The force lever of a bench hardness tester is heavy behind its pivot, and two of these, one at each end of its yoke, must bring it into balance; that makes 800 a year. Each has to supply about 2,200 g mm in front of the pivot's axis, with its own centre about 2 mm below that axis, while trim nuts elsewhere correct the remainder. Measured from the pivot's axis and the lever's middle plane, the yoke's mounting face lies 5 mm in front, its end is 61 mm out, and two M3 screws stand 6 mm out of the face, 7 mm below the axis and 50 and 57 mm out. A fixed block fills the space up to 44.5 mm out, and a wall stands 41 mm in front.

Moment in a short space calls for dense metal. A brass block of 33.5 x 15 x 24 mm weighs about 102 g with its centre 21.75 mm in front of the pivot, which gives 2,200 g mm. With the same section, aluminium would have to be about 63 mm long and would hit the wall.

The block starts 46 mm out, 1.5 mm clear of the fixed block, and ends flush with the yoke. Its front stops 38.5 mm from the pivot, which leaves room for the lever's small swing. Its centre lies 2.3 mm below the axis.

C360 mills and taps cleanly from flat bar, needs no coating and isn't magnetic. Two M3 threads, 7 mm deep, take the screws from the yoke's side, so nothing stands out in front.

The part in build123d (millimetres):

```python
"""Balance mass; x runs back from 0 on the yoke's mounting face, y and z (up) start at the middle of the block's section."""

from build123d import *

X = Vector(1, 0, 0)
Z = Vector(0, 0, 1)
CUT = Mode.SUBTRACT
PITCH = {2: 0.4, 2.5: 0.45, 3: 0.5, 4: 0.7, 5: 0.8, 6: 1, 8: 1.25, 10: 1.5, 12: 1.75}


def span(size, middle=0):
    return middle - size / 2, middle + size / 2


def grid(xs, ys, z=0):
    return [Vector(x, y, z) for x in xs for y in ys]


def at(origin, z_dir=Z, x_dir=None):
    """The place of a piece whose own z points along z_dir."""
    return Location(Plane(origin=origin, x_dir=x_dir, z_dir=z_dir))


YOKE_W = 122
YOKE_T = 14
BALANCE_L, BALANCE_YS, BALANCE_H, BALANCE_Z = 33.5, (46, YOKE_W / 2), 24, -2.3  # one on each end of the yoke
BALANCE_SCREWS = grid([YOKE_T], (-57, -50, 50, 57), -7)


def outline(corners, plane=Plane.XY):
    """A sketch through corners (u, v) or (u, v, radius); a negative radius is a chamfer."""
    with BuildSketch(plane) as sketch:
        Polygon(*[c[:2] for c in corners], align=None)
        for u, v, radius in [c for c in corners if len(c) > 2]:
            corner = sketch.vertices().sort_by_distance((u, v, 0))[0]
            fillet(corner, radius) if radius > 0 else chamfer(corner, -radius)
    return sketch.sketch


def slab(xs, ys, zs, radius=0, place=Location(), mode=Mode.ADD):
    """A block or pocket between the given limits, with its upright corners rounded."""
    corners = [(xs[i], ys[j], radius)[:3 if radius else 2] for i, j in ((0, 0), (1, 0), (1, 1), (0, 1))]
    plane = Plane(place).offset(zs[0])
    extrude(outline(corners, plane), zs[1] - zs[0], dir=plane.z_dir, mode=mode)


def pins(places, along, d, length, mode=Mode.ADD):
    with Locations(*[at(p, along) for p in places]):
        Cylinder(d / 2, length, align=(Align.CENTER, Align.CENTER, Align.MIN), mode=mode)


def holes(places, along, d, depth):
    pins(places, along, d, depth, CUT)


def tapped(places, along, d, depth, pitch=None):
    """Blind threads, drilled a pitch and a half deeper."""
    pitch = pitch or PITCH[d]
    holes(places, along, d, depth)
    holes(places, along, d - pitch, depth + 1.5 * pitch)


BALANCE_HOLES = [Vector(0, p.Y - sum(BALANCE_YS) / 2, p.Z - BALANCE_Z) for p in BALANCE_SCREWS[2:]]

with BuildPart() as mass:
    slab((-BALANCE_L, 0), span(BALANCE_YS[1] - BALANCE_YS[0]), span(BALANCE_H))
    tapped(BALANCE_HOLES, -X, 3, 7)

result = mass.part
```
